A toy robot's left hand closes in two halves round the end of its forearm, turns 90° each way and stays where a child leaves it, at about 35 mN·m; this is the front half, with the thumb, and it must stop the turn in one direction against 0.45 N·m. From the wrist, with x outwards, y forwards from the split and z up the arm, the forearm ends at z 0 and continues as a 7 mm neck, a 10.4 mm flange from z −1.85 to −4.05 with an outward lug 4.4 mm wide that reaches 7 mm, and a 7.2 mm peg down to z −7.6 with a 1.5 mm cord O-ring at z −5.35. The rear half shares the hand's outline, 17.4 mm wide at the wrist with fingertips at z −30, and sends a screw forwards at x 3.5, z −11.5; 100,000 are needed a year.

Closing the hand does the work here: as the halves meet, a 1.6 mm rib with a 9.7 mm round seat squeezes the O-ring to 1.25 mm against the peg. The rib's mouth flares so that it doesn't shave the rubber.

The neck runs in a 7.3 mm hole, and the flange behind it keeps the hand on. A second rib, its face 2.2 mm inboard of the axis, meets the forearm's lug after a quarter turn. At about 6 mm from the axis, 0.45 N·m puts some 73 N on it, about 20 MPa over the contact.

The half is red ABS with 1.6 mm walls, moulded with a straight forward pull. Fingers and thumb taper that way. Both are cored out against sink marks: solid, the thumb would be 4.3 mm thick and the tip of the front finger 3.3 mm, and beside 1.6 mm walls both would sink. So a slot runs from the split along the thumb's middle, 1.3 mm wide and 9 mm deep, and the slot in the fingertips narrows to 1 mm at a depth of 4.5 mm and goes on to 9 mm. That leaves 1 to 1.7 mm beside the slots and about 2 mm in front of them. The rear half has no thumb, so the thumb's slot shows from behind. A post with a spigot takes the single screw from behind, which leaves the front of the hand clean.

CAD program (CadQuery, mm):

```python
"""Left fist front."""

import math
import cadquery as cq

DRAFT, SKIN_DRAFT, CORE_DRAFT = 1, 1.5, 0.7
PLAY = 0.3                                    # in a moulded pivot
DEEP = 36                                     # past every wall: bosses and ribs end where they meet it
PILOT, POST = 1.55, 4.4                       # the small screw's pilot hole and post
SPIGOT = 0.8                                  # a post's spigot past the seam
RING = 7
SQUEEZED = 1.25
RING_PEG = RING + 0.2
Z = cq.Vector(0, 0, 1)


def tan(degrees):
    return math.tan(math.radians(degrees))


def rect(a0, a1, b0, b1):
    return [(a0, b0), (a1, b0), (a1, b1), (a0, b1)]


def peg(at, d, h0, h1, draft=DRAFT):
    """A pin or bore, d across at h0, that narrows toward h1 by its draft."""
    end = d / 2 - (h1 - h0) * tan(draft)
    return cq.Solid.makeCone(d / 2, end, h1 - h0, cq.Vector(at[0], h0, at[1]), cq.Vector(0, 1, 0))


def contour(corners, h, inset=0):
    """A closed outline of corners (x, z, radius) at y = h, set in by inset."""
    points = [cq.Vector(*c[:2]) for c in corners]
    hand = math.copysign(1, sum(p.cross(q).z for p, q in zip(points, points[1:] + points[:1])))
    place, ends = lambda v: cq.Vector(v.x, h, v.y), []
    for k, corner in enumerate(corners):
        u = (points[k] - points[k - 1]).normalized()
        v = (points[(k + 1) % len(points)] - points[k]).normalized()
        tip = points[k] + Z.cross(u + v) * (hand * inset / (1 + u.dot(v)))
        radius = corner[2] if len(corner) > 2 else 0
        radius = radius and max(radius - inset * hand * math.copysign(1, u.cross(v).z), 0.1)
        half = math.acos(u.dot(v)) / 2
        leg = radius * math.tan(half)
        middle = tip + (v - u).normalized() * (radius * (1 / math.cos(half) - 1))
        ends.append((tip - u * leg, middle, tip + v * leg, radius))
    edges = []
    for (start, middle, end, radius), following in zip(ends, ends[1:] + ends[:1]):
        if radius:
            edges.append(cq.Edge.makeThreePointArc(place(start), place(middle), place(end)))
        if (following[0] - end).Length > 1e-6:
            edges.append(cq.Edge.makeLine(place(end), place(following[0])))
    return cq.Wire.assembleEdges(edges)


def pillow(corners, levels, ruled=False):
    """An outline lofted through levels (h, inset)."""
    return cq.Solid.makeLoft([contour(corners, h, inset) for h, inset in levels], ruled)


def prism(corners, h0, h1, draft=DRAFT):
    """A rib, pad or window with that outline at h0, narrowing toward h1 by its draft."""
    return pillow(corners, [(h0, 0), (h1, (h1 - h0) * tan(draft))], ruled=True)


def domed(h0, h1, last, first=0):
    """Levels (h, inset) on a quarter ellipse that starts with draft."""
    angles = [math.radians(a) for a in range(6, 79, 12)]
    rise = [math.sin(a) - math.sin(angles[0]) for a in angles]
    fall = [math.cos(angles[0]) - math.cos(a) for a in angles]
    return [(h0 + (h1 - h0) * r / rise[-1], first + (last - first) * f / fall[-1]) for r, f in zip(rise, fall)]


def even(rows, step, crowd=0):
    """Rows at steps that crowd toward both ends, on curves that pass through the given ones and never overshoot them."""
    steps = [math.hypot(b[0] - a[0], max(abs(v - u) for u, v in zip(a[1:4], b[1:4]))) for a, b in zip(rows, rows[1:])]
    rates = [[(v - u) / h for u, v in zip(a, b)] for a, b, h in zip(rows, rows[1:], steps)]
    slopes = [rates[0], *([2 * p * q / (p + q) if p * q > 0 else 0 for p, q in zip(a, b)] for a, b in zip(rates, rates[1:])), rates[-1]]
    out, count = [], max(round(sum(steps) / step), 4)
    for i in range(count + 1):
        s, k = sum(steps) * (i / count - crowd * math.sin(math.tau * i / count)), 0
        while k < len(steps) - 1 and s > steps[k]:
            s, k = s - steps[k], k + 1
        t, h = s / steps[k], steps[k]
        out.append([(1 + 2 * t) * (1 - t) ** 2 * a + t * (1 - t) ** 2 * h * p + t * t * (3 - 2 * t) * b + t * t * (t - 1) * h * q
                    for a, b, p, q in zip(rows[k], rows[k + 1], slopes[k], slopes[k + 1])])
    return out


def limb(rows, step=2.5, crowd=0.08):
    """Half of a link's skin, standing on its seam plane and lofted along z. A row (z, a0, a1, height, fullness at a0, fullness at a1)
    is one section: fullness 0.55 is an ellipse and 1 nearly square."""
    chain = even(rows, step, crowd)
    z0, z1, sections = chain[0][0], chain[-1][0], []
    for k, (z, a0, a1, high, full0, full1) in enumerate(chain):
        below, above = chain[max(k - 1, 0)], chain[min(k + 1, len(chain) - 1)]
        steep = min(math.hypot(1, max(abs(above[i] - below[i]) for i in (1, 2)) / (above[0] - below[0])), 3)
        lean, middle = min(high * tan(SKIN_DRAFT) * steep, (a1 - a0) / 8), (a0 + a1) / 2
        shear = tan(SKIN_DRAFT) * (z0 + z1 - 2 * z) / (z1 - z0)
        a0_top, a1_top = a0 + lean, a1 - lean
        points = [(a0, 0), (a0 + lean * full0, high * full0), (middle + (a0_top - middle) * full0, high),
                  (middle + (a1_top - middle) * full1, high), (a1 - lean * full1, high * full1), (a1, 0)]
        p = [cq.Vector(a, h, z + shear * h) for a, h in points]
        # two cubic arcs that meet smoothly at the crown, as one curve
        arch = cq.Edge.makeSpline(
            [p[0], (p[2] + p[3]) * 0.5, p[5]],
            tangents=[(p[1] - p[0]) * 6, (p[3] - p[2]) * 3, (p[5] - p[4]) * 6],
            parameters=[0, 0.5, 1],
            scale=False,
        )
        sections.append(cq.Wire.assembleEdges([arch, cq.Edge.makeLine(p[5], p[0])]))
    # the seam side becomes a true plane
    *faces, seam = sorted(cq.Solid.makeLoft(sections).Faces(), key=lambda f: -f.Center().y)
    base = cq.Face.makeFromWires(seam.outerWire())
    return cq.Solid.makeSolid(cq.Shell.makeShell([*faces, base]))


def room(rows, z0, z1, wall, step=3):
    """The hollow of limb(rows) between z0 and z1: its sections set in by the wall."""
    fine, inner = even(rows, 0.25), []
    count = max(round(1.5 * (z1 - z0) / step), 4)
    for z in (z0 + (z1 - z0) * k / count for k in range(count + 1)):
        *_, full0, full1 = min(fine, key=lambda row: abs(row[0] - z))
        reach = [(row, math.sqrt(wall ** 2 - (row[0] - z) ** 2)) for row in fine if abs(row[0] - z) < wall]
        inner.append((z, max(row[1] + d for row, d in reach), min(row[2] - d for row, d in reach),
                      min(row[3] - d for row, d in reach), full0, full1))
    eased = lambda z, i, way: way * min(way * row[i] + 3 * abs(row[0] - z) for row in inner)  # no ledges inside
    return limb([(z, eased(z, 1, -1), eased(z, 2, 1), eased(z, 3, 1), *rest) for z, _, _, _, *rest in inner], step, crowd=0.12)


def post(at):
    """The boss that a screw cuts its thread in."""
    return cq.Workplane(obj=peg(at, POST, 0, DEEP, -CORE_DRAFT)).cut(peg(at, PILOT, 0, DEEP + 1, 0.6))


def spigot(at):
    """The post's end, which centres it in the other half."""
    bore = PILOT / 2
    return (
        cq.Workplane("XY", origin=(at[0], 0, at[1]))
        .polyline([(bore, 0), (bore + 1.1, 0), (bore + 1, -SPIGOT), (bore + 0.1, -SPIGOT)])
        .close()
        .revolve(360, (0, 0, 0), (0, 1, 0))
    )


def rib(corners, h0=0):
    """A rib from the wall, with that outline at its free edge."""
    return prism(corners, h0, DEEP, -CORE_DRAFT)


def bore(d, z0, z1):
    """A round seat across the seam, from z0 to z1."""
    return cq.Workplane("XY", origin=(0, 0, z0)).circle(d / 2).extrude(z1 - z0)


def ring_seat(half, z):
    """A rib that squeezes the O-ring at that height as the halves close; its mouth has a lead-in."""
    r = RING_PEG / 2 + SQUEEZED
    mouth = prism(rect(-r - 0.4, r + 0.4, z - 2, z + 2), 0, 1.5, 25)
    return cq.Workplane(obj=rib(rect(-half, half, z - 0.8, z + 0.8))).cut(bore(2 * r, z - 2, z + 2)).cut(mouth)


LUG_HALF = 2.2
STOP_RIB = 2.4
WRIST_D = 7
WRIST_FLANGE = (5.2, -1.85, -4.05)
WRIST_RING_Z = WRIST_FLANGE[2] - 1.3
FIST = [(-23.5, 0.5, 8.5, 11.6, .85, .82), (-19, -0.7, 11, 12.8, .9, .85), (-13, -3.8, 11.6, 13.2, .92, .88), (-6, -8, 10.3, 12.8, .92, .88), (-2.6, -9, 9.2, 12.4, .92, .88), (-0.05, -8.8, 8.6, 12.2, .9, .88)]
FIST_SCREW = (3.5, -11.5)
FINGER = [(10, -20), (7.8, -28.4, 4.5), (-10.5, -30, 2.1), (-11, -25.2, 2.1), (-0.2, -24.5, 1.2), (2.2, -20)]
FINGER_LEVELS = [(0, 0), (5, 0.1), (5.7, 0.7), (10.2, 0.8), (11.2, 1.6)]  # two fingers, the outer one shorter
THUMB = [(-7.5, -6), (-11.5, -15, 4), (-11.5, -23, 2), (-7.2, -23, 2), (-7, -15.5, 2), (-3.5, -9)]


def fist():
    """Drawn about the wrist for the right hand, x outwards; the left one is mirrored from it below, so that its x points inwards."""
    hollow = (
        cq.Workplane(obj=room(FIST, FIST[0][0] + 1.8, FIST[-1][0] - 1.6, 1.6))
        .cut(post(FIST_SCREW))
        .union(prism([(7.5, -20), (6.3, -26.9, 2), (-8.8, -28.2, 0.7), (-8.9, -26.7, 0.7), (2, -25.6, 1), (3.5, -20)], 0, 4.5))
        .union(prism([(7, -18), (5.9, -26.4, 2), (2.3, -26.6, 1), (2.3, -18)], 0, 9))
        .union(prism([(4, -25.75), (-8.4, -26.85, 0.5), (-8.4, -28, 0.5), (4, -26.9)], 0, 9))  # on into the tip of the finger farther from the split
        .cut(rib(rect(-LUG_HALF - STOP_RIB - 0.2, -LUG_HALF - 0.02, WRIST_RING_Z, 0), WRIST_FLANGE[0] + 0.1))  # the wrist's stop
        .cut(ring_seat(12, WRIST_RING_Z))
    )
    return (
        cq.Workplane(obj=limb(FIST))
        .union(pillow(FINGER, FINGER_LEVELS, ruled=True))
        .union(pillow(THUMB, domed(0, 11, 1.3)))
        .cut(hollow)
        .cut(prism([(-6.9, -8.8, 0.3), (-10, -15.3), (-10, -21.5, 0.5), (-8.7, -21.5, 0.5), (-8.7, -15.6), (-6, -10, 0.3)], 0, 9))  # cores out the thumb, up to the palm's wall
        .cut(bore(WRIST_D + PLAY, -2.4, 1))
        .union(spigot(FIST_SCREW))
    )


result = fist().mirror("YZ")
```
